An undriven front wheel on a small delivery vehicle turns on a fixed spindle at up to 115 rpm; design what joins the wheel to its bearings. Distances run inward from the wheel's mounting face. Two sealed 6004 bearings (20 × 42 × 12 mm) sit on the spindle, between a shoulder at 40 mm and a nut washer at 6 mm, with a 10 mm spacer between their inner rings. The wheel has a 41.9 mm spigot, 3 mm long, and four M8 bolts on a 58 mm circle, which reach 15 mm past the face. A kerb blow puts 2 kN on the wheel at 20 mm. 100 a year.

The tyre's load falls between the bearings, so the hub sees little bending: the outer bearing takes 1.27 kN of the blow and the inner one 0.73 kN. Aluminium 6061 is strong enough and light, and the hub is turned in two chuckings.

Both bearing seats are 41.98 mm, a light press. Between them a land of 36 mm bore and 10 mm length matches the spacer, so that tightening the nut does not load the balls sideways. The outer seat runs on to the mounting face, where its last millimetres centre the wheel's spigot; no separate register is needed.

The flange is 76 mm across and 14 mm thick, which gives each M8 bolt 14 mm of thread in aluminium. Behind it the barrel is only 49 mm in diameter, so the bolts' tips pass it by 0.5 mm.

The model, in CadQuery:

```python
"""Front hub. The wheel's mounting face lies on z = 0, and the brief's inward distances run toward -z."""

import cadquery as cq

LEAD_IN = 0.5
HUB_D, HUB_FLANGE, HUB_BARREL, HUB_L = 76, 14, 49, 40
WHEEL_PCD = 58
B6004 = (20, 42, 12)  # bore, outside, width
HUB_BORE = B6004[1] - 0.02  # seats of the outer rings in aluminium: N7
NUT_SEAT = -6  # the axle nut's washer, from the hub's face

hub = (
    cq.Workplane("XY")
    # flange and barrel
    .circle(HUB_D / 2)
    .extrude(-HUB_FLANGE)
    .edges("%CIRCLE")
    .chamfer(LEAD_IN)
    .faces("<Z")
    .workplane()
    .circle(HUB_BARREL / 2)
    .extrude(HUB_L - HUB_FLANGE)
    # bore, with a bearing seat from each end
    .faces("<Z")
    .workplane()
    .hole(36)
    .faces("<Z")
    .workplane()
    .hole(HUB_BORE, B6004[2])
    .faces(">Z")
    .workplane()
    .hole(HUB_BORE, B6004[2] - NUT_SEAT)
    # lead-ins of the shoulder between the seats, the barrel's end and the front seat
    .edges(cq.selectors.RadiusNthSelector(0))
    .chamfer(LEAD_IN)
    .faces("<Z")
    .edges()
    .chamfer(LEAD_IN)
    .faces(">Z")
    .edges(cq.selectors.RadiusNthSelector(0))
    .chamfer(LEAD_IN)
    # wheel bolts
    .faces(">Z")
    .workplane()
    .polarArray(WHEEL_PCD / 2, 45, 360, 4)
    .hole(8)
)

result = hub
```
